Design the top of a round robot base, which carries a lamp tower. Datum: centre, y rear; angles from x; mm.
- Shell: inside radius 263.5, flats x ±241.5. Its rim has M5 threads at (±234, ±77), (±78, ±232).
- Supporting posts: M6 at (±112, −100), (±112, 140).
- Tower pillars: M8, radius 122, at −15°, 105°, 225°.
- Six lamps: radius 119, from −105° every 60°; 32 bushes; holder screws M3, 22 to each side.
- Cable bushes: 14, radius 80, at the lamps' angles, 45° and 165°.
- Fan below: 57 bore, M4 at (±25, ±25).
- Steel cover, earthed through this plate: M5, radius 183, every 90° from 0°.
- Buttons: 16 at (−95, 212), 19 at (95, 212).
- Antenna jack: 14 clear at (−69, −222). The rim has a second, empty 6.5 hole at (69, −222).
- Coupler brackets: M3 at (±43.5, 146), (±70.5, 146).
- Earth stud: 4 at (−52, −2).
- Load: 80 N sideways, 1,080 up.
- 200 yearly.

The tower's lean sets the thickness. 80 N at 1,080 mm is 86 N m, which pulls up to about 470 N on one pillar. Between the rear posts, a 100 mm strip of 3 mm S235 then sees about 160 MPa. At 2 mm it would pass yield. The strip is a rough view of a plate full of holes, so a proof load follows.

Everything else is holes in one plane, which suits laser cutting, with the M3 threads drilled and tapped in a jig. Steel 3 mm thick takes those threads and the fan's pressed-in M4 nuts.

The outline leaves 0.8 mm to the shell, so the plate drops in and lies on the rim; its front is cut flat at y −261. Screws into welded pieces get 6.2 mm holes for M5, because welding moves their threads. The surface is powder coated for wiping. Its top is masked 10 mm across at the earth stud and, at each of the cover's four holes, 26 mm wide from radius 170 to 195, as paint under the edges of the cover's 24 mm lugs would hold them off: bare metal there earths the plate and the cover, which stand beside 220 V leads.

The antenna's 14 mm hole is at (−69, −222) only. At (69, −222), where no jack stands, the plate is closed and covers the rim's empty hole: wiping liquid would run through a second 14 mm hole there into the base.

The part in build123d (millimetres):

```python
"""Deck."""

import math
from build123d import *

CLEAR = {3: 3.4, 4: 4.5, 5: 5.5, 6: 6.6, 8: 9, 10: 11}  # clearance holes by thread
CLINCH_HOLE = 5.4
STUD_HOLE = 4
WIDE_HOLE = 6.2  # for M5 screws into pieces that are welded on
THIN = 1.5
PLATE = 3
THICK = 4
BAR = 5
WELD_GAP = 0.1


def polar(radius, angle):
    return radius * math.cos(math.radians(angle)), radius * math.sin(math.radians(angle))


def pair(x, y):
    return [(-x, y), (x, y)]


def four(x, y):
    return pair(x, -y) + pair(x, y)


def about(centre, points):
    return [(centre[0] + x, centre[1] + y) for x, y in points]


BASE_R, BASE_FLAT = 265, 243
DECK_Z = 313
DECK_FRONT = 261
SLOT_TOP = 239
DECK_GAP = 0.8
DECK_UNDER = DECK_Z - PLATE
DECK_SCREWS = four(234, 77) + four(78, 232)
ANTENNA_AT = (-69, -222)  # the one jack; the plate covers the rim's empty hole at (69, -222)
ANTENNA_CLEAR = 14
STOP_AT, START_AT = pair(95, 212)
STOP_HOLE, START_HOLE = 16.2, 19.2
LUG_REACH = 11.5
POSTS = pair(112, -100) + pair(112, 140)
FLOOR_Z = 85
FLOOR_TOP = FLOOR_Z + THICK
TRAY_POST_L = 90
TRAY_Z = FLOOR_TOP + TRAY_POST_L
TRAY_TOP = TRAY_Z + BAR
COLLAR_R = 196
COLLAR_T = 1.2
COLLAR_LUG_R, COLLAR_LUG_ANGLES = COLLAR_R - COLLAR_T - 1.5 * WELD_GAP - LUG_REACH, (0, 90, 180, 270)
LAMP_R = 119
LAMP_ANGLES = [-105 + 60 * k for k in range(6)]
RIB_ANGLES = [a + 30 for a in LAMP_ANGLES]
LAMP_HOLE = 32
HOLDER_EAR = 22
PILLAR_L = 60
TIE_R = 122
TIES = [polar(TIE_R, a) for a in RIB_ANGLES[1::2]]
FOOT_Z = DECK_Z + PILLAR_L
COLUMN_Z, COLUMN_H = FOOT_Z + PLATE, 806  # foot and height of the tower's column
TOP_Z = COLUMN_Z + COLUMN_H
WAY_R, WAY_HOLE = 80, 14  # cable ways in the deck
HEAD_WAY, MAINS_WAY = polar(WAY_R, 45), polar(WAY_R, 165)
COUPLERS_AT = pair(57, 160)
COUPLER_SCREWS = pair(13.5, -14)
FAN_HOLES = four(25, 25)
CAP_POST_L = 38
LID_Z = TOP_Z + PLATE + CAP_POST_L
EARTHS = {
    "Tray": ((-92, 118), TRAY_TOP, BAR, 180),
    "Floor plate": ((-190, 95), FLOOR_TOP, THICK, 130),
    "Rear rim": (polar(256, 145), DECK_UNDER - BAR, -BAR, -35),
    "Slot ceiling": ((-112, -20), SLOT_TOP + THIN, THIN, 90),
    "Deck": ((-52, -2), DECK_Z, PLATE, 90),
    "Foot plate": ((0, -58), COLUMN_Z, PLATE, 180),
    "Top plate": (polar(WAY_R, 225), TOP_Z + PLATE, PLATE, 45),
    "Lid plate": ((0, -30), LID_Z, -THICK, -90),
}
EARTH_AT = {name: earth[0] for name, earth in EARTHS.items()}


def outline(inset):
    """The base from above, less an inset: a circle with two flat sides."""
    with BuildSketch() as plan:
        Circle(BASE_R - inset)
        Rectangle(2 * (BASE_FLAT - inset), 2 * BASE_R, mode=Mode.INTERSECT)
        fillet(plan.vertices(), 5)
    return plan.sketch


def holes(points, d):
    """Round holes in the sketch that is being drawn."""
    with Locations(*points):
        Circle(d / 2, mode=Mode.SUBTRACT)


def facing(y):
    """An upright plane at y that faces -y; it cuts the outline's front."""
    return Plane.XZ.offset(-y)


LAMPS = [polar(LAMP_R, a) for a in LAMP_ANGLES]
HOLDER_SCREWS = [p for a, at in zip(LAMP_ANGLES, LAMPS) for p in about(at, [polar(HOLDER_EAR, a - 90), polar(HOLDER_EAR, a + 90)])]
COLLAR_LUGS = [polar(COLLAR_LUG_R, a) for a in COLLAR_LUG_ANGLES]
COUPLER_TAPS = [p for at in COUPLERS_AT for p in about(at, COUPLER_SCREWS)]
WAYS = [polar(WAY_R, a) for a in LAMP_ANGLES] + [HEAD_WAY, MAINS_WAY]
FAN_BORE = 57  # air duct's inner diameter

with BuildPart() as deck:
    with BuildSketch():
        add(outline(THIN + DECK_GAP))
        split(bisect_by=facing(-DECK_FRONT), keep=Keep.BOTTOM)
        holes(DECK_SCREWS + COLLAR_LUGS, WIDE_HOLE)
        holes([ANTENNA_AT], ANTENNA_CLEAR)
        holes([STOP_AT], STOP_HOLE)
        holes([START_AT], START_HOLE)
        holes(POSTS, CLEAR[6])
        holes(TIES, CLEAR[8])
        holes(LAMPS, LAMP_HOLE)
        holes(WAYS, WAY_HOLE)
        holes([(0, 0)], FAN_BORE)
        holes(FAN_HOLES, CLINCH_HOLE)
        holes([EARTH_AT["Deck"]], STUD_HOLE)
        holes(HOLDER_SCREWS + COUPLER_TAPS, 3)  # tapped
    extrude(amount=PLATE)

result = deck.part
```
